This beam carries the right-hand wheels of a tracked chassis, inside the rubber track. Datum in mm: x rearward from the deck's centre, y from the track's middle, z from the floor.
- Road-wheel axles at x −433, −233, −33, 208, 449, z 115: 25 diameter, shoulders 125.4 apart, flats 16.6, M16 ends. Wheels 150 diameter, 114 wide, removable downward.
- Rollers, 128 diameter, 20 wide, hubs 62 × 84, at x −163 and 288, z 248.5. Brackets with 30 mm tabs stand on both sides.
- Idler, 270 diameter, 20 wide, z 177.5, slides from x −704 to −654; its 30 mm washers run at y ±62 to ±65. Fork rails: 40 × 5 tabs at x −740, −651, −561, z 135, and x −449, −349, z 198.5. An 8 mm bar on each upper rail, welded to it and to the beam's top from the nose to x −470, takes the idler's upward load.
- Cross beams stand at x ±438, z 221.
- Drive ribs: 40 × 15 tabs, inboard, x 500, z 141.5 and 190.5.
- The idler's tension screw lies at y 0, z 177.5, with its lock nut at x −357 to −349 and its hexagon at x −345 to −325. Spanner access inboard near x −327, z 153; oiling from above at x −342.
- One road wheel may bear 10.2 kN, the idler 5.1 kN upward.
- Mud and rain; 100 a year.

The wheels need support on both sides and a way out below, so the beam is a channel open downward. It is laser-cut and folded from 5 mm S355, 136 mm wide and 120 mm high. The walls stand 126 mm apart, and the axle nuts pull them onto the shoulders.

Road-axle slots are 17 mm wide for the 16.6 mm flats and open downward, so ground load pushes each axle to the closed end.

The worst case is 10.2 kN on the wheel at x −33, between the cross beams: 5.5 kN × 0.405 m = 2.2 kN·m. Above that slot 93 mm of wall remains, with a section modulus of 22 cm³, so the stress is about 100 MPa.

The top is cut out where rollers and idler dip through. The idler's opening is 80 mm wide from the nose to x −536; from there a slot 28 mm wide for its 20 mm disc runs on to x −518, about 7 mm behind the disc when fully retracted. The nose slots stop the idler's washers at the end of travel. An 8 mm hole under each cross beam drains it.

The part in build123d (millimetres):

```python
"""Right side beam."""

from build123d import *

LEFT, RIGHT = SIDES = (-1, 1)
PLATE = 5
AXLE_X, AXLE_Z = 704, 177.5  # sprocket at +x, idler at -x
ROAD_X, ROAD_Z = (-433, -233, -33, 208, 449), 115
ROLLER_X = (-163, 288)
IDLER_TRAVEL = 50  # back from the taut track
BEAM_W, BEAM_LOW, BEAM_TOP, BEAM_NOSE, BEAM_END = 136, 101, 221, -760, 536
BEAM_BEND = 1.5 * PLATE  # what S355 bears
BEAM_CORNER = BEAM_BEND + PLATE
NOSE_LOW, NOSE_TAPER_X = 133, -520
NUT_SLOT = 32
TAB = 40
TAB_PLAY = 0.4
LOWER_RAIL = dict(z=135, end=-525, tabs=(BEAM_NOSE + TAB / 2, -651, -561))
UPPER_RAIL = dict(z=198.5, end=-320, tabs=(-449, -349))
OILING_X = -342  # window over the tension screw
SPANNER_AT, SPANNER_WINDOW = (-327, 153), (62, 74)  # in the inner wall, beside its hexagon and lock nut
BRACKET_TAB = 30
RIB_Z = (141.5, 190.5)
RIB_T = 15
RIB_TAB_X = 500
CROSS_X = 438
WEEP_D = 8  # drains each foot through the side beam's top
BEARING_6205 = (25, 52, 15)
WHEEL_HUB_L = 84
AXLE_SLOT = 17


def outline(corners, plane=Plane.XY):
    """A face through (x, y) corners. A third number rounds the corner, or chamfers it if negative."""
    with BuildSketch(plane) as face:
        Polygon(*[c[:2] for c in corners], align=None)
        for size in sorted({c[2] for c in corners if len(c) > 2}):
            spots = [face.vertices().sort_by_distance((*c[:2], 0))[0] for c in corners if c[2:] == (size,)]
            if size > 0:
                fillet(spots, size)
            else:
                chamfer(spots, -size)
    return face.sketch


def beside(line, t):
    """The polyline that runs t to the left of a polyline."""
    ways = [(Vector(b) - Vector(a)).normalized() for a, b in zip(line, line[1:])]
    lefts = [Vector(-w.Y, w.X) for w in ways]
    mitres = [lefts[0], *[(a + b) / (1 + a.dot(b)) for a, b in zip(lefts, lefts[1:])], lefts[-1]]
    return [(p[0] + t * m.X, p[1] + t * m.Y) for p, m in zip(line, mitres)]


def folded(line, t, plane, radius=None):
    """The section of a folded sheet: one face follows the line, the metal lies to its left. A third number gives a bend an inner radius of its own."""
    radii, line = [(*c, radius or t)[2] for c in line[1:-1]], [c[:2] for c in line]
    other = beside(line, t)
    left_turns = [(Vector(b) - Vector(a)).cross(Vector(c) - Vector(b)).Z > 0 for a, b, c in zip(line, line[1:], line[2:])]
    near = [(*p, r + t if left else r) for p, r, left in zip(line[1:], radii, left_turns)]
    far = [(*p, r if left else r + t) for p, r, left in zip(other[1:], radii, left_turns)]
    return outline([line[0], *near, line[-1], other[-1], *reversed(far), other[0]], plane)


def axle_slot(length):
    """Seats an axle's flatted end at the origin, and is open toward +x."""
    with BuildSketch() as slot:
        Circle(BEARING_6205[0] / 2)
        Rectangle(length, AXLE_SLOT, align=(Align.MIN, Align.CENTER))
        Rectangle(2 * length, AXLE_SLOT, mode=Mode.INTERSECT)
    return slot.sketch


side = RIGHT

half, step_x = BEAM_W / 2, BEAM_NOSE + TAB + TAB_PLAY / 2
with BuildPart() as beam:
    extrude(folded([(half, BEAM_LOW), (half, BEAM_TOP), (-half, BEAM_TOP), (-half, BEAM_LOW)], PLATE, Plane.YZ.offset(BEAM_NOSE), BEAM_BEND), BEAM_END - BEAM_NOSE)
    with BuildSketch(Plane.XZ):
        Polygon((BEAM_NOSE, BEAM_LOW), (NOSE_TAPER_X, BEAM_LOW), (BEAM_NOSE, NOSE_LOW), align=None)
        with Locations((BEAM_NOSE, LOWER_RAIL["z"] + (PLATE + TAB_PLAY) / 2)):
            Rectangle(step_x - BEAM_NOSE, 20, align=(Align.MIN, Align.MAX))  # the first tab's slot runs out of the nose
        with Locations((BEAM_NOSE, AXLE_Z)):
            SlotCenterToCenter(2 * (IDLER_TRAVEL - AXLE_X - BEAM_NOSE) - (NUT_SLOT - 30), NUT_SLOT)  # its end stops the idler's washer
        with Locations(*[(x, ROAD_Z) for x in ROAD_X]):
            add(axle_slot(20), rotation=-90)
        with Locations(*[(x, rail["z"]) for rail in (LOWER_RAIL, UPPER_RAIL) for x in rail["tabs"] if x > step_x]):
            Rectangle(TAB + TAB_PLAY, PLATE + TAB_PLAY)
    extrude(amount=half, both=True, mode=Mode.SUBTRACT)
    with BuildSketch(Plane.XZ):
        with Locations(SPANNER_AT):
            RectangleRounded(*SPANNER_WINDOW, 6)
        with Locations(*[(RIB_TAB_X, z) for z in RIB_Z]):
            Rectangle(TAB + TAB_PLAY, RIB_T + TAB_PLAY)
    extrude(amount=side * half, mode=Mode.SUBTRACT)
    with BuildSketch(Plane.XY.offset(BEAM_TOP)):
        with Locations((BEAM_NOSE, 0)):  # room for the idler
            RectangleRounded(448, 80, 8)
            RectangleRounded(484, 28, 6)
        with Locations((OILING_X, 0)):
            RectangleRounded(28, 68, 8)
        with Locations(*[(s * CROSS_X, 0) for s in SIDES]):
            Circle(WEEP_D / 2)
        with Locations(*[(x, 0) for x in ROLLER_X]):  # room for the carrier rollers and their hubs
            RectangleRounded(146, 30, 6)
            RectangleRounded(44, WHEEL_HUB_L + 6, 6)
        with Locations(*[(x, s * (half - BEAM_CORNER / 2)) for x in ROLLER_X for s in SIDES]):  # notches for the brackets' tabs
            Rectangle(BRACKET_TAB + TAB_PLAY, BEAM_CORNER)
    extrude(amount=-BEAM_CORNER, mode=Mode.SUBTRACT)

result = beam.part
```
